In a two-finger gripper, each lifting servo is screwed to a small plate. This part holds that plate on the front of a rail.

Datum: the rail's front face, at its mid height.
- The rail is 38.1 mm high, with a slot along its mid height that takes M5 nuts.
- The plate stands parallel to the rail, its mid plane 10.5 mm ahead. It is 34 mm wide, 37.7 mm tall and 6 mm thick.
- M2 threads in its top and bottom edges lie 5 and 14 mm either side of the middle.
- The plate arrives from the front with the servo already on it.
- A stalled finger applies 53 N vertically, 157 mm ahead of the rail and 51 mm to one side.
- Ten a year; indoor use.

The plate comes from the front and has threads in its top and bottom edges, so the natural shape is a U that opens forward. I laser-cut it from 2 mm 5052-H32, which takes a 2 mm inside bend, and anodise it black.

The U is 38 mm inside, 0.3 mm more than the plate, and 35 mm wide. Its flanges end 14 mm from the rail, 3.5 mm past the screw line. Each has four 2.2 mm holes that match the plate's threads. Two 5.5 mm holes in the web, 16 mm apart, take M5 screws into the rail's slot.

The stalled finger tilts the frame with 53 × 0.157 = 8.3 N m. That pulls one flange with 8.3 / 0.040 = 208 N, and the web bends beside the screw heads: 208 × 15 / (35 × 2² / 6) = about 135 MPa. This temper yields near 190 MPa.

CAD program (FreeCAD, mm):

```python
"""Mount frame, drawn lying on its web: the rail's front face is z = 0, z points forward and y is vertical, from the rail's mid height."""

import math

import FreeCAD as App
import Part
from FreeCAD import Vector

SHEET, BEND_R = 2, 2
M2_CLEAR = 2.2
M5_CLEAR = 5.5
MOUNT_W, MOUNT_H, MOUNT_DEPTH, MOUNT_CORNER, MOUNT_BOLT_X = 35, 38, 14, 2.5, 8
MOUNT_SCREW_Y = 10.5
MOUNT_HOLES = (-14, -5, 5, 14)  # the inner pair clears the servo's screws


def channel_section(inside, height):
    """A U of bent sheet in the YZ plane, its web on z = 0."""
    inner = inside / 2
    outer = inner + SHEET
    bend_y, bend_z = inner - BEND_R, SHEET + BEND_R

    def line(y1, z1, y2, z2):
        return Part.LineSegment(Vector(0, y1, z1), Vector(0, y2, z2)).toShape()

    def bend(side, radius):
        d = radius * math.sqrt(0.5)
        return Part.Arc(
            Vector(0, side * (bend_y + radius), bend_z),
            Vector(0, side * (bend_y + d), bend_z - d),
            Vector(0, side * bend_y, bend_z - radius),
        ).toShape()

    edges = [
        line(-outer, height, -outer, bend_z),
        bend(-1, BEND_R + SHEET),
        line(-bend_y, 0, bend_y, 0),
        bend(1, BEND_R + SHEET),
        line(outer, bend_z, outer, height),
        line(outer, height, inner, height),
        line(inner, height, inner, bend_z),
        bend(1, BEND_R),
        line(bend_y, SHEET, -bend_y, SHEET),
        bend(-1, BEND_R),
        line(-inner, bend_z, -inner, height),
        line(-inner, height, -outer, height),
    ]
    return Part.Face(Part.Wire(edges))


section = channel_section(MOUNT_H, MOUNT_DEPTH)
section.translate(Vector(-MOUNT_W / 2, 0, 0))
frame = section.extrude(Vector(MOUNT_W, 0, 0))

corners = [
    e for e in frame.Edges
    if abs(e.CenterOfMass.z - MOUNT_DEPTH) < 1e-4
    and abs(abs(e.CenterOfMass.x) - MOUNT_W / 2) < 1e-4
]
frame = frame.makeFillet(MOUNT_CORNER, corners)

holes = [
    Part.makeCylinder(M5_CLEAR / 2, MOUNT_DEPTH, Vector(x, 0, -MOUNT_DEPTH / 2))
    for x in (-MOUNT_BOLT_X, MOUNT_BOLT_X)
]
holes += [
    Part.makeCylinder(M2_CLEAR / 2, 2 * MOUNT_H, Vector(x, -MOUNT_H, MOUNT_SCREW_Y), Vector(0, 1, 0))
    for x in MOUNT_HOLES
]

result = frame.cut(holes)
Part.show(result)
```
